- Holds the stator and rear bearing of a hollow servo motor in a robot joint. Datum: motor axis and front face, z rearward; angles anticlockwise from the front.
- Gear carrier in front: spigot 76.03 mm, 5 long; twelve M4 screws on a 102 circle from 0°, 4.5 kN each; 3 mm dowel at 15°, 3 proud.
- Stator: 75.94 diameter, z 7 to 55, bonded. Its 7.9 mm square socket points rearward at 0°, radius 32.
- Rear bearing: 37 outside, z 55 to 62, free to slide; a 1.5 mm wave spring behind it.
- Brake face at z 66: pilot 31.97 × 2; three M3 screws on a 44 circle at 80°, 200°, 320°.
- Two M3 spacers at x 11, y ±29; M3 earth screw at radius 32, 200°.
- Peak stator torque 4.3 Nm, plus motor heat. It carries the earth.
- It enters through a 118 mm bore.
- 1,000 a year.

Stator and rotor must share one axis, so the 76 mm stator bore and the 37.01 mm bearing seat are turned in one chucking. Aluminium 6061-T6 carries heat out of the stator and, left bare, conducts the earth.

The body is 82 mm across, which leaves a 3 mm wall round the stator; 4.3 Nm hardly loads it. In front it widens to a 113 mm flange, which passes the 118 mm bore. The flange is 7 mm thick for its M4 threads, whose roots fill 7/8 of that length: 4500 N over 7/8 × π × 4 × 7 = 77 mm² is 58 MPa of shear.

The rear wall is 11 mm thick. It holds the bearing, its spring and a 2.5 mm lip whose 32 mm bore also centres the brake. A 20 mm wide notch, open at the rim, lets the stator's socket through. The dowel hole is 3.1 mm, as the spigot does the centring. Threads and notch are milled afterwards.

The part in FreeCAD (millimetres):

```python
"""Motor housing 25. Here z runs forward, and the housing's front face lies at z = -8."""

import math
import FreeCAD as App
import Part
from FreeCAD import Vector

Z, ORIGIN = Vector(0, 0, 1), Vector(0, 0, 0)
PITCH = {3: 0.5}  # ISO 261 coarse
BEARINGS = {"6805": (25, 28.8, 37, 7)}  # with non-contact seals: bore, inner ring, outside, width
WAVE_SPRINGS = {"6805": (32.5, 36.5, 1.5, 2.8, 60)}  # bore, outside, fitted and free height, newtons
PLUGS = {"Micro-Fit 2x2": (6.9, 6.9, 6)}  # width, thickness, depth of the socket
LEAD_IN = 0.5

BEARING_W = BEARINGS["6805"][3]
FLOATING = {name: size[2] + 0.01 for name, size in BEARINGS.items()}
SEAL_D = 32
CARRIER_FLOOR = 8
HOUSING_FLANGE = 7
HOUSING_END = 11
RING_PLAY = 0.1
STATOR_FRONT = -CARRIER_FLOOR - HOUSING_FLANGE
BRAKE_CIRCLE = 44
BRAKE_SCREWS = (80, 200, 320)
STACK_PILOT = (SEAL_D, 2)
STATOR_PLUG = "Micro-Fit 2x2"
POST_X = 11
POST_SPAN = 58
POST_THREAD = 6
PIN_ANGLE = 15
EARTH_ANGLE = 200
EARTH_R = 32

gear_d = 110
gear_circle = 102
screw = 4
screws = 12
stator_d = 76
stator_l = 48
socket_r = 32
floor = STATOR_FRONT - stator_l
back = floor - HOUSING_END


def circle_of(angles, diameter, z):
    """Points on a pitch circle, from a count or a list of angles. They run from x to y about z."""
    angles = [360 * k / angles for k in range(angles)] if isinstance(angles, int) else angles
    return [Vector(diameter / 2 * math.cos(math.radians(a)), diameter / 2 * math.sin(math.radians(a)), z) for a in angles]


def post_spots(z):
    return [Vector(POST_X, side * POST_SPAN / 2, z) for side in (1, -1)]


def housing_section():
    outside, seat, pocket = max(stator_d + 6, 70), FLOATING["6805"], floor - BEARING_W - WAVE_SPRINGS["6805"][2]
    return [(stator_d, -CARRIER_FLOOR, LEAD_IN), (gear_d + 3, -CARRIER_FLOOR, LEAD_IN), (gear_d + 3, STATOR_FRONT, LEAD_IN), (outside, STATOR_FRONT),
            (outside, back, 1), (STACK_PILOT[0], back, LEAD_IN), (STACK_PILOT[0], pocket), (seat, pocket), (seat, floor, LEAD_IN), (stator_d, floor)]


def housing_notch():
    """The opening for the stator's socket: inner edge, width, depth, corner radius."""
    return socket_r - PLUGS[STATOR_PLUG][1] / 2 - 1.5, 20, HOUSING_END + 0.5, 3.5


def corners(section):
    """The corners of a half section, with its chamfers cut."""
    points, out = [Vector(p[0] / 2, 0, p[1]) for p in section], []
    for k, (here, given) in enumerate(zip(points, section)):
        near = [points[k - 1], points[(k + 1) % len(points)]]
        out += [here + (p - here).normalize() * given[2] for p in near] if len(given) > 2 else [here]
    return out


def spun(section):
    """A half section, revolved about z."""
    points = corners(section)
    return Part.Face(Part.makePolygon(points + points[:1])).revolve(ORIGIN, Z, 360)


def through_hole(spot, d):
    """A hole down through the flange."""
    return Part.makeCylinder(d / 2, HOUSING_FLANGE + 1, spot - Z * (HOUSING_FLANGE + 0.5))


def tapped_hole(spot, d, depth):
    """A blind tapped hole, up into the back."""
    core = round(d - PITCH[d] + 0.01, 1)
    drilled = depth + 3 * PITCH[d]  # how deep the drill cuts its full diameter
    point = core / 2 / math.tan(math.radians(59))
    return spun([(0, -0.5), (d, -0.5), (d, depth), (core, depth), (core, drilled), (0, drilled + point)]).translated(spot)


def housing_holes():
    """In the flange: for the gear's screws and dowel. In the back: for the brake, the spacers and the earth screw."""
    holes = [through_hole(p, screw) for p in circle_of(screws, gear_circle, -CARRIER_FLOOR)]
    holes += [through_hole(p, 3 + RING_PLAY) for p in circle_of([PIN_ANGLE], gear_circle, -CARRIER_FLOOR)]
    holes += [tapped_hole(p, 3, 7) for p in circle_of(BRAKE_SCREWS, BRAKE_CIRCLE, back)]
    holes += [tapped_hole(p, 3, POST_THREAD + 1) for p in post_spots(back)]
    holes += [tapped_hole(p, 3, 6) for p in circle_of([EARTH_ANGLE], 2 * EARTH_R, back)]
    return holes


def make_motor_housing():
    edge, width, depth, radius = housing_notch()
    notch = Part.makeBox(2 * width, width, depth, Vector(edge, -width / 2, back))
    notch = notch.makeFillet(radius, [e for e in notch.Edges if e.BoundBox.ZLength > depth / 2])
    return spun(housing_section()).cut(notch).cut(housing_holes())


result = make_motor_housing()
Part.show(result)
```
